Bowls straight from the kitchen stand on this part, which lies in the recess of an ABS serving tray on a moving robot. The recess is 4 mm deep. Its floor is an oval 356 mm wide and 382 mm long, with bowed sides and straight ends about 160 mm wide, and has four 10 mm screw wells, 50 × 280 mm apart, that must be covered yet easy to reach. Each tray carries 10 kg. The robot brakes at 1 m/s² and drives on ramps of 5 degrees, and dishes must not slide. The part touches tableware, is washed daily, and should not stand above the tray's rim. The yearly need is 6,000.

Food-grade silicone stands the heat of a fresh bowl, which could soften ABS, and goes through the dishwasher. It also grips: braking on a ramp asks for a friction of 0.10 + 0.09 = 0.19, which dry silicone on china exceeds.

The mat is 350 × 376 mm, 3 mm clear of the recess all round. Silicone grows by about 0.03% per kelvin, so hot bowls that warm it by 30 K lengthen it by 3.4 mm, and moulding may add 0.5%, or 1.9 mm. These 5.3 mm fit into the 6 mm of room. With a gap of 0.5 mm, only 1 mm in all, the mat would buckle under the bowls. It is laid loose, so it lifts out for washing and uncovers the screws.

A 2 mm sheet bridges the wells. On it stand low ridges, 0.7 mm high and 8 mm apart, which keep a bowl's foot out of a film of water. Their flanks rise at only 20 degrees, so a cloth leaves no dirt in corners. Together that makes 2.7 mm, and the rim stands 1.3 mm higher. The ridges stop 2 mm short of the edge. With a flat back and no undercut, it is pressed in a simple two-part mould.

The model, in FreeCAD:

```python
"""Mat."""

import math

import FreeCAD as App
import Part
from FreeCAD import Vector

FAR = 300  # beyond the mat's edges
SIDES = (1, -1)
TRAY_W = 364
TRAY_L = 390
TRAY_END_W = 174
MAT_T, MAT_INSET = 2, 7  # 3 mm clear of the recess, since warm silicone grows


def oval_outline(inset=0):
    x, y = TRAY_END_W / 2, TRAY_L / 2
    corner_r = 20

    # Long side arc through the end corners and the widest point
    bulge = TRAY_W / 2 - x
    side_r = (y**2 + bulge**2) / (2 * bulge)
    side_x = TRAY_W / 2 - side_r

    # Corner arc, tangent to the side arc and the straight end
    cy = y - corner_r
    cx = side_x + math.sqrt((side_r - corner_r) ** 2 - cy**2)
    start = math.atan2(cy, cx - side_x)
    middle = (start + math.pi / 2) / 2
    r = corner_r - inset
    ax, ay = cx + r * math.cos(start), cy + r * math.sin(start)
    mx, my = cx + r * math.cos(middle), cy + r * math.sin(middle)
    end_y = y - inset

    edges = []
    for s in SIDES:
        edges += [
            Part.Arc(
                Vector(s * cx, -s * end_y, 0),
                Vector(s * mx, -s * my, 0),
                Vector(s * ax, -s * ay, 0),
            ).toShape(),
            Part.Arc(
                Vector(s * ax, -s * ay, 0),
                Vector(s * (TRAY_W / 2 - inset), 0, 0),
                Vector(s * ax, s * ay, 0),
            ).toShape(),
            Part.Arc(
                Vector(s * ax, s * ay, 0),
                Vector(s * mx, s * my, 0),
                Vector(s * cx, s * end_y, 0),
            ).toShape(),
            Part.LineSegment(
                Vector(s * cx, s * end_y, 0), Vector(-s * cx, s * end_y, 0)
            ).toShape(),
        ]
    return Part.Face(Part.Wire(edges))


pitch = 8
count = 43
rib_w = 5
rib_h = 0.7
flank = 20

rib_top_w = rib_w - 2 * rib_h / math.tan(math.radians(flank))
profile = Part.makePolygon([
    Vector(-rib_w / 2, -FAR, MAT_T),
    Vector(rib_w / 2, -FAR, MAT_T),
    Vector(rib_top_w / 2, -FAR, MAT_T + rib_h),
    Vector(-rib_top_w / 2, -FAR, MAT_T + rib_h),
    Vector(-rib_w / 2, -FAR, MAT_T),
])
rib = Part.Face(profile).extrude(Vector(0, 2 * FAR, 0))
ribs = Part.makeCompound(
    [rib.translated(Vector((i - (count - 1) / 2) * pitch, 0, 0)) for i in range(count)]
)
ribs = ribs.common(
    oval_outline(MAT_INSET + 2).extrude(Vector(0, 0, 2 * MAT_T + rib_h))
)

mat = oval_outline(MAT_INSET).extrude(Vector(0, 0, MAT_T))

result = mat.fuse(ribs.Solids).removeSplitter()
Part.show(result)
```
